Inside a robot's wrist, this holder carries the bearings of a small pinion and lets a fitter shift the pinion 0.06 mm toward or away from its ring gear, then lock it; 1,500 are needed a year. Take the ring gear's axis as origin, y toward the pinion, z across, and x forward from the holder's seat in the housing: the pinion runs at y 46.2, z 0, in a 10×22×6 ball bearing from x −15 to −9 and a 12×19×12 needle bearing just ahead of it, with a peak tooth force of 1.65 kN at x 15.5. The housing has a 26 mm bore at y 46.2, z −0.5, 15.1 deep, two M4 threads 18.5 mm from that bore's axis at ±104° from y, with 9.2 mm of free radius round each, and two M4 set screws that push inward along −y at z ±19.5, x 2.5; the holder itself may not stand above x 5. Ahead of the seat, the housing's pocket also leaves 13.6 mm of free radius round the bore's axis and 8 mm round y 46.7 at z 18.5 and −19.5, with straight walls from circle to circle.

The housing's bore lies 0.5 mm beside the pinion's axis, so the holder is an eccentric: turning it 7° shifts the pinion by 0.5×sin 7° = 0.06 mm, straight toward the ring gear or away from it.

A 5 mm flange with two ears lies flush with the limit. The ears have slots 4.5 wide for 7° of swing each way under the M4 screws. The set screws bear on the ears' flanks, one for each direction; tightened against each other, they lock the holder and take up its play in the bore.

The ears rule out a plain turned piece. It is milled from C45 flat bar, with the outside and both bearing seats cut in one set-up, so that the 0.5 offset is true. Steel also stands the set screws' points. The body is 25.98 across, and the wall is thinnest beside the ball bearing, at 1.5 mm. A lip with a 14 mm hole keeps the needle bearing in.

The part in build123d (millimetres):

```python
"""Pinion cartridge. Here the holder's seat in the housing lies at x 41, not 0; y and z start at the ring gear's axis."""

import math
from typing import NamedTuple
from build123d import *

CUT = Mode.SUBTRACT


def spot(axis, level, u=0, v=0):
    """The point at a level along an axis, and at u, v across it."""
    return Vector({"X": (level, u, v), "Y": (u, level, v), "Z": (u, v, level)}[axis[-1]])


def sign(side):
    return -1 if side[0] == "-" else 1


def seat(side, level, u=0, v=0, turn=0):
    """A place whose z points to that side and whose y lies along v."""
    z = spot(side, sign(side))
    return Plane(spot(side, level, u, v), x_dir=spot(side, 0, 0, 1).cross(z), z_dir=z).location * Rot(0, 0, turn)


def polar(r, angle, centre=(0, 0)):
    return (centre[0] + r * math.cos(math.radians(angle)), centre[1] + r * math.sin(math.radians(angle)))


def shifted(points, by):
    return [(u + by[0], v + by[1], *rest) for u, v, *rest in points]


def rounded(*corners):
    """An outline from its corners (u, v, radius), anticlockwise. An outline is the list of circles (u, v, r)
    that a string is drawn round: r is negative in a hollow, and 0 at a sharp corner."""
    circles = []
    for before, corner, after in zip(corners[-1:] + corners[:-1], corners, corners[1:] + corners[:1]):
        here = complex(*corner[:2])
        come, go = here - complex(*before[:2]), complex(*after[:2]) - here
        turn = math.atan2((go / come).imag, (go / come).real)
        r = math.copysign(corner[2], turn) if len(corner) > 2 else 0
        centre = here + come / abs(come) * r * (1j - math.tan(turn / 2))
        circles.append((centre.real, centre.imag, r))
    return circles


LEAD_IN = 0.5
TIGHT, SNUG = 0.02, 0.01  # what comes off the body's diameter, so that it turns in the housing, and off both bearing seats, for a press fit
CLEARANCE = {3: 3.4, 4: 4.5, 5: 5.5, 6: 6.6, 8: 9, 10: 11, 12: 13.5}


class Gear(NamedTuple):
    module: float
    teeth: int
    shift: float
    start: float
    end: float

    @property
    def tip(self):
        return self.module * (self.teeth / 2 + 1 + self.shift)


MESH_SETTING = 0.05
FLANGE_GEAR, FLANGE_PINION = Gear(1.25, 62, -0.4, 49, 64), Gear(1.25, 12, 0.4, 47, 64)
FLANGE_PINION_AXIS = (FLANGE_GEAR.module * (FLANGE_GEAR.teeth + FLANGE_PINION.teeth) / 2 - MESH_SETTING, 0)
WRIST_FLOOR = 46
PINION_BEARING = (10, 22, 6)
NEEDLE_BEARING = (12, 19, 12)
PINION_BEARING_AT = 26
NEEDLE_FRONT, NEEDLE_LIP = WRIST_FLOOR - 1.5, 14  # the needle bearing lies between this lip and the ball bearing
CARTRIDGE_D = 26
CARTRIDGE_AXIS = (FLANGE_PINION_AXIS[0], -0.5)
CARTRIDGE_SEAT = WRIST_FLOOR - 5
CARTRIDGE_EARS = [polar(18.5, a, CARTRIDGE_AXIS) for a in (104, -104)]
CARTRIDGE_SLOTS = [[(*polar(18.5, a + swing, CARTRIDGE_AXIS), CLEARANCE[4] / 2) for swing in (-7, 7)] for a in (104, -104)]
EAR_FLANK = 4
CARTRIDGE_HALVES = [[*shifted([(EAR_FLANK + 4, side * 15.3, -4), (EAR_FLANK - 2, side * 22.5, 2)], CARTRIDGE_AXIS), (*ear, 6.5)][::side] for ear, side in zip(CARTRIDGE_EARS, (1, -1))]
CARTRIDGE_FLANGE = [circle for half in CARTRIDGE_HALVES for circle in ((*CARTRIDGE_AXIS, CARTRIDGE_D / 2 + 0.1), *half)]


def corners_of(outline, inset=0):
    """For each circle of an outline, moved in by inset: where the string meets it, where it leaves, its centre and radius."""
    circles = [(complex(u, v), r) for u, v, r in outline]
    ways = []
    for (a, ra), (b, rb) in zip(circles, circles[1:] + circles[:1]):
        lean = (ra - rb) / abs(b - a)
        ways.append((b - a) / abs(b - a) * complex(math.sqrt(1 - lean * lean), lean))
    found = []
    for (centre, r), come, go in zip(circles, ways[-1:] + ways[:-1], ways):
        left = r - inset
        if r * left > 1e-6:
            found.append((centre - 1j * come * left, centre - 1j * go * left, centre, left))
        else:
            point = centre - 1j * left * (come + go) / (1 + (go / come).real)
            found.append((point, point, point, 0))
    return found


def sweep_of(start, end, centre, r):
    """The angle of a corner's arc, in radians, negative in a hollow."""
    turn = (end - centre) / (start - centre)
    return math.atan2(turn.imag, turn.real) % math.copysign(math.tau, r)


def face_of(outline, point, inset=0):
    """An outline as a face; point(u, v) lays it in space."""
    corners, edges = corners_of(outline, inset), []
    for (start, end, centre, r), following in zip(corners, corners[1:] + corners[:1]):
        if r:
            middle = centre + (start - centre) * math.e ** (0.5j * sweep_of(start, end, centre, r))
            edges.append(Edge.make_three_point_arc(*(point(p.real, p.imag) for p in (start, middle, end))))
        if abs(following[0] - end) > 1e-6:
            edges.append(Edge.make_line(*(point(p.real, p.imag) for p in (end, following[0]))))
    return Face(Wire(edges))


def sketch(outline, axis, level, inset=0):
    return face_of(outline, lambda u, v: spot(axis, level, u, v), inset)


def slab(outline, axis, start, end, draft=0, inset=0, edge=0, mode=Mode.ADD):
    """Extrudes an outline from one level to another; it narrows by the draft, and its far edge has the radius edge."""
    near = sketch(outline, axis, start, inset)
    if not draft and not edge:
        return extrude(near, abs(end - start), dir=spot(axis, end - start).normalized(), mode=mode)
    far = sketch(outline, axis, end, inset + abs(end - start) * math.tan(math.radians(draft)))
    solid = Solid.make_loft([near.outer_wire(), far.outer_wire()], ruled=True)
    if edge:
        rim = [e for e in solid.edges() if abs((e @ 0.5).dot(spot(axis, 1)) - end) < 1e-4]
        solid = solid.fillet(edge, rim)
    return add(solid, mode=mode)


def turned(profile, axis="Z", centre=(0, 0), mode=Mode.ADD):
    """Revolves a profile of corners (r, level, radius) about an axis."""
    half = face_of(rounded(*profile), lambda r, level: spot(axis, level, centre[0] + r, centre[1]))
    return revolve(half, Axis(spot(axis, 0, *centre), spot(axis, 1)), mode=mode)


def rod(d, axis, start, end, points=((0, 0),), mode=Mode.ADD):
    with Locations(*(seat("+" + axis[-1], (start + end) / 2, *p) for p in points)):
        Cylinder(d / 2, abs(end - start), mode=mode)


def bore(d, axis, mouth, floor, centre=(0, 0), lead=LEAD_IN):
    """A seat with its lead-in."""
    into = math.copysign(lead, floor - mouth)
    turned([(0, mouth), (d / 2 + lead, mouth), (d / 2, mouth + into), (d / 2, floor), (0, floor)], axis, centre, CUT)


def stepped(outside, inside=(), lead=LEAD_IN):
    """The profile of a turned piece from its steps (d, from, to), with every outer corner chamfered."""
    points = [(d / 2, level) for d, *levels in outside for level in levels]
    points += [(d / 2, level) for d, *levels in inside for level in levels][::-1] or [(0, points[-1][1]), (0, points[0][1])]
    profile = []
    for before, here, after in zip(points[-1:] + points[:-1], points, points[1:] + points[:1]):
        come, go = complex(*here) - complex(*before), complex(*after) - complex(*here)
        if here[0] and (go / come).imag > 0 and min(abs(come), abs(go)) > 1.5 * lead:
            cuts = (complex(*here) - come / abs(come) * lead, complex(*here) + go / abs(go) * lead)
            profile += [(p.real, p.imag) for p in cuts]
        else:
            profile.append(here)
    return profile


PINION_SHOULDER = PINION_BEARING_AT + PINION_BEARING[2]

with BuildPart() as cartridge:
    turned(stepped([(CARTRIDGE_D - TIGHT, PINION_BEARING_AT, CARTRIDGE_SEAT + 1)]), "X", CARTRIDGE_AXIS)
    slab(CARTRIDGE_FLANGE, "X", CARTRIDGE_SEAT, WRIST_FLOOR)
    bore(PINION_BEARING[1] - SNUG, "X", PINION_BEARING_AT, PINION_SHOULDER, FLANGE_PINION_AXIS, 0.3)
    rod(NEEDLE_BEARING[1] - SNUG, "X", PINION_SHOULDER, NEEDLE_FRONT, [FLANGE_PINION_AXIS], CUT)
    rod(NEEDLE_LIP, "X", NEEDLE_FRONT, WRIST_FLOOR, [FLANGE_PINION_AXIS], CUT)
    for slot in CARTRIDGE_SLOTS:
        slab(slot, "X", CARTRIDGE_SEAT, WRIST_FLOOR, mode=CUT)

result = cartridge.part
```
